Each lift motor of a survey drone sits on an aluminium mount at the end of a boom, and needs a fairing round the mount. Datum: the rotor's axis and the boom's centreline, with x toward the boom's free end and z up.

The boom is 38.1 wide and 19.05 high, and ends at x 41. The mount straddles it, 80 long and 60 wide, from z -12.6 to 12.5. It is fitted from above and below after the fairing. Each side has M3 threads at x ±27, z 0.

Three motor leads leave the boom's top at x -56 and run to the motor. The motor turns above z 18 out to 38 mm from its axis.

The fairing carries no thrust. Downwash presses on it with about 4 N, and it meets 20 m/s in cruise. Outdoors, with showers. Four per aircraft, so 160 a year.

With the mount fitted after it, the fairing has to slide over the boom's end and leave a clear shaft for the mount. So it is a long body with an 83 x 60.6 mm window straight through from top to bottom. A closed point, 114 mm ahead of the axis, and a tail collar, 100 mm behind it, are joined by two thick cheeks.

I print it in PA12 powder and paint it. The wall is 1.2 mm, since only air loads it. The first 8 mm at the tail are solid round the boom's passage, which has 0.25 mm of play a side.

Across, the window leaves the 60 mm mount 0.3 mm a side. A powder print can be 0.3 mm out over that width and the paint takes up more, so with a 60.1 mm window, only 0.05 mm a side, the mount may jam between the cheeks. At 60.6 mm, a print that comes out 0.3 mm narrow still has 0.15 mm a side for the paint.

The cheeks are about 7 mm thick. Each takes two screws, with the heads sunk to a seat that leaves 3.7 mm of nylon under them, which is enough. An oval well in the top lets the motor leads out of the boom and along to the motor. The body's top stays at z 16 or lower, under the turning bell. Shallow grooves and an oval mark each cheek.

CAD program (CadQuery, mm):

```python
"""Motor pod. The fairing round a motor mount; its point lies toward +x."""

import math
import cadquery as cq

SEAM = 0.3  # depth of panel lines
PANEL_LINE = 0.9
BOOM_W = 38.1
BOOM_H = 19.05
BOOM_R = 1.6
MOUNT = (80, 60, 3)
SIDE_SCREW_X = 27
CHEEK_OVAL = (13, 5, 0.6)
NACELLE_SEAMS_X = (-78, -34, 34)
NACELLE = ((-100, 21.5, -12, 12, 8, 8), (-80, 23, -12, 12.5, 7, 7), (-44, 35, -12.5, 14, 5, 5), (0, 37, -12.5, 14.5, 5, 5), (40, 36, -12.5, 15, 4.5, 4.5),
           (62, 31, -12, 16, 3, 3), (85, 22, -10, 13, 2.4, 2.4), (103, 12, -6.5, 8, 2.1, 2.1), (111, 5.5, -3.5, 4, 2, 2), (114, 1.5, -1, 1.2, 2, 2))


def even(rows, count):
    """Rows at even steps, on curves that pass through the given ones and never overshoot them."""
    steps = [math.hypot(b[0] - a[0], max(abs(v - u) for u, v in zip(a[1:4], b[1:4]))) for a, b in zip(rows, rows[1:])]
    rates = [[(v - u) / h for u, v in zip(a, b)] for a, b, h in zip(rows, rows[1:], steps)]
    slopes = [rates[0], *([2 * p * q / (p + q) if p * q > 0 else 0 for p, q in zip(a, b)] for a, b in zip(rates, rates[1:])), rates[-1]]
    starts, out = [sum(steps[:k]) for k in range(len(steps) + 1)], []
    for i in range(count):
        run = i * starts[-1] / (count - 1)
        k = max(k for k in range(len(steps)) if starts[k] <= run)
        h = steps[k]
        t = (run - starts[k]) / h
        out.append([(1 + 2 * t) * (1 - t) ** 2 * a + t * (1 - t) ** 2 * h * p + t * t * (3 - 2 * t) * b + t * t * (t - 1) * h * q
                    for a, b, p, q in zip(rows[k], rows[k + 1], slopes[k], slopes[k + 1])])
    return out


def oval(half_a, half_b, full_up, full_down, count=24):
    """Points round a superellipse, from its lowest point."""
    for k in range(count):
        a, b = math.sin(2 * math.pi * k / count), -math.cos(2 * math.pi * k / count)
        power = full_up if b > 0 else full_down
        reach = (abs(a) ** power + abs(b) ** power) ** (-1 / power)
        yield half_a * a * reach, half_b * b * reach


def ring(points):
    return cq.Wire.assembleEdges([cq.Edge.makeSpline(points, periodic=True, parameters=list(range(len(points) + 1)))])


def hull(rows, wall=0.0, count=22):
    """A smooth body along x through rows; with wall, the room inside it."""
    rows, sections = even(rows, count), []
    for k, (x, half, bottom, top, full_up, full_down) in enumerate(rows):
        a, b = rows[max(k - 1, 0)], rows[min(k + 1, count - 1)]
        side, under, over = (wall * math.hypot(1, (b[i] - a[i]) / (b[0] - a[0])) for i in (1, 2, 3))
        half, bottom, top = half - side, bottom + under, top - over
        if not wall or min(half, (top - bottom) / 2) > 1.5:
            sections.append(ring([cq.Vector(x, y, (top + bottom) / 2 + z) for y, z in oval(half, (top - bottom) / 2, full_up, full_down)]))
    return cq.Workplane(obj=cq.Solid.makeLoft(sections))


panel_lines = (
    cq.Workplane("XY")
    .pushPoints([(x, 0) for x in NACELLE_SEAMS_X])
    .box(PANEL_LINE, 100, 100)
    .cut(hull(NACELLE, SEAM))
)

# the room inside stops short of both ends and leaves solid cheeks beside the mount
cheeks = cq.Workplane("XY").pushPoints([(0, 29 + 15), (0, -29 - 15)]).box(MOUNT[0] + 4, 30, 100)
room_x = (NACELLE[0][0] + 8, 106)
room = (
    hull(NACELLE, 1.2)
    .intersect(cq.Workplane("XY").box(room_x[1] - room_x[0], 100, 100).translate((sum(room_x) / 2, 0, 0)))
    .cut(cheeks)
)

passage = (
    cq.Workplane("YZ")
    .rect(BOOM_W + 0.5, BOOM_H + 0.5)
    .extrude(NACELLE[0][0] - 1)
    .edges("|X")
    .fillet(BOOM_R)
)
# room across for the print's error and the paint
window = cq.Workplane("XY").box(MOUNT[0] + 3, MOUNT[1] + 0.6, 40).edges("|Z").fillet(2)
well = cq.Workplane("XY", origin=(-3, 0, 5)).ellipse(66, 27).extrude(20)

fairing = hull(NACELLE).cut(panel_lines).cut(room).cut(passage).cut(window).cut(well)

# side screws with their heads sunk in the cheeks, and a shallow oval between them
for side in (1, -1):
    seats = [(SIDE_SCREW_X, 0), (-SIDE_SCREW_X, 0)]
    face = cq.Workplane("XZ").workplane(offset=side * MOUNT[1] / 2)
    shanks = face.workplane(offset=-side).pushPoints(seats).circle(3.4 / 2).extrude(side * 10)
    heads = face.workplane(offset=side * 4).pushPoints(seats).circle(6.4 / 2).extrude(side * 8)
    fairing = fairing.cut(shanks.union(heads))

for side in (1, -1):
    cheek_oval = (
        cq.Workplane("XZ")
        .workplane(offset=side * (NACELLE[3][1] + 1))
        .slot2D(*CHEEK_OVAL[:2])
        .extrude(CHEEK_OVAL[2] + 1, both=True)
    )
    fairing = fairing.cut(cheek_oval)

result = fairing
```
